A crop camera sits behind the flat front panel of a plastic housing. It must hang from that panel, so both come out together. Datum: the lens axis, at the panel's inner face.

- Camera: 130 g, 29 × 29 × 42 mm, its body starting 30 mm behind the panel. Its base is 14.5 mm below the axis, with M3 threads 38 and 62 mm behind the panel.
- The lens in front is 28 mm across and must stay free.
- Panel: 2 mm thick, with two 3.4 mm holes 32.5 mm below the axis, 8 mm to each side. M3 × 5 screws come from outside.
- Room: 45 mm below the axis and 40 mm to each side.
- The aim must hold while the robot drives over bumps, say 5 g.
- We need 40 a year.

The camera's base and the panel are at right angles, so an angle does the job: one leg under the camera, the other down the panel. Turned downward, the second leg leaves the lens free.

It is 5052 sheet, laser-cut, folded once and tapped. The thickness comes from the panel's screws. They reach 3 mm past the panel, and 3 mm of sheet gives them six threads without loose nuts behind the camera. The load hardly matters: 5 g on 130 g is 6.4 N at about 50 mm, and a 30 × 3 mm section sees 7 MPa.

The long leg is 72 mm, as far back as the camera goes, with two 3.4 mm holes. The short leg is 26 mm and ends 40.5 mm below the axis. Its threads are 18 mm from the camera's base, clear of the bend. The inner bend radius is 3.75 mm.

CAD program (build123d, mm):

```python
"""Camera bracket."""

from functools import cache
from math import acos, sin, tan
from build123d import *

CLEAR = {2: 2.4, 2.5: 2.9, 3: 3.4, 4: 4.5, 5: 5.5, 6: 6.6, 8: 9, 10: 11, 12: 12.5}
CAMERA = (29, 29, 42)
CAMERA_BACK = 30
CAMERA_BRACKET_T = 3
UP = (0, 0, 1)
FRONT = (1, 0, 0)
UNDER = (Align.CENTER, Align.CENTER, Align.MAX)


def outline(points, plane=Plane.XY):
    """A closed sketch through (x, y) corners. A third number rounds the corner, or chamfers it if negative."""
    path = []
    for k, p in enumerate(points):
        here, before, after = Vector(*p[:2]), Vector(*points[k - 1][:2]), Vector(*points[(k + 1) % len(points)][:2])
        a, b = (before - here).normalized(), (after - here).normalized()
        half, size = acos(a.dot(b)) / 2, p[2] if len(p) > 2 else 0
        back = size / tan(half) if size > 0 else -size
        crown = here + (a + b).normalized() * (size / sin(half) - size) if size > 0 else None
        path.append((here + a * back, crown, here + b * back))
    with BuildSketch(plane) as sketch:
        with BuildLine():
            for k, (start, crown, end) in enumerate(path):
                if crown is not None:
                    ThreePointArc(start, crown, end)
                elif (end - start).length > 1e-6:
                    Line(start, end)
                if (path[(k + 1) % len(path)][0] - end).length > 1e-6:
                    Line(end, path[(k + 1) % len(path)][0])
        make_face()
    return sketch.sketch


def slab(points, t, plane=Plane.XY, mode=Mode.ADD):
    extrude(outline(points, plane), t, dir=plane.z_dir, mode=mode)


def bent(path, t, r):
    """The section of a bent strip: path is one face, the metal lies to its left, and r is the inner radius."""
    ways = [(Vector(*b) - Vector(*a)).normalized() for a, b in zip(path, path[1:])]
    lefts = [Vector(-w.Y, w.X) for w in ways]
    face, other = [path[0]], [tuple(Vector(*path[0]) + lefts[0] * t)[:2]]
    for k in range(1, len(path) - 1):
        to_left = ways[k - 1].cross(ways[k]).Z > 0
        mitre = (lefts[k - 1] + lefts[k]) * (t / (1 + lefts[k - 1].dot(lefts[k])))
        face.append((*path[k], r + t * to_left))
        other.append((*tuple(Vector(*path[k]) + mitre)[:2], r + t * (not to_left)))
    return [*face, path[-1], tuple(Vector(*path[-1]) + lefts[-1] * t)[:2], *other[::-1]]


def facing(way, at, x_dir=None):
    """A plane through a point that looks along a direction. Upright planes have their y up."""
    return Plane(at, x_dir or ((1, 0, 0) if abs(way[2]) == 1 else Vector(UP).cross(Vector(way))), way)


def top(z):
    return Plane.XY.offset(z)


def drill(plane, points, d, depth):
    with Locations(*[plane.location * Pos(*p) for p in points]):
        Cylinder(d / 2, depth, align=UNDER, mode=Mode.SUBTRACT)


def angle_bracket(foot, high, width, t, foot_holes, wall_holes, d):
    """Legs along X and Z."""
    with BuildPart() as bracket:
        slab(bent([(0, high), (0, 0), (foot, 0)], t, t * 1.25 if t > 2 else t), width, Plane.XZ.offset(-width / 2))
        drill(top(t), foot_holes, d[0], t)
        drill(facing(FRONT, (t, 0, 0)), wall_holes, d[1], t)
    return bracket.part


CAMERA_SCREWS, CAMERA_WALL_SCREWS = [(CAMERA_BACK + 8, 0), (CAMERA_BACK + 32, 0)], [(-8, 18), (8, 18)]


@cache
def make_camera_bracket():
    """Holds the camera behind the panel. The origin is on the panel's inner face, level with the camera's base, 14.5 mm below the lens axis.
    X runs back from the panel, and Z points down."""
    return angle_bracket(CAMERA_BACK + CAMERA[2], 26, 30, CAMERA_BRACKET_T, CAMERA_SCREWS, CAMERA_WALL_SCREWS, (CLEAR[3], 3))


result = make_camera_bracket()
```
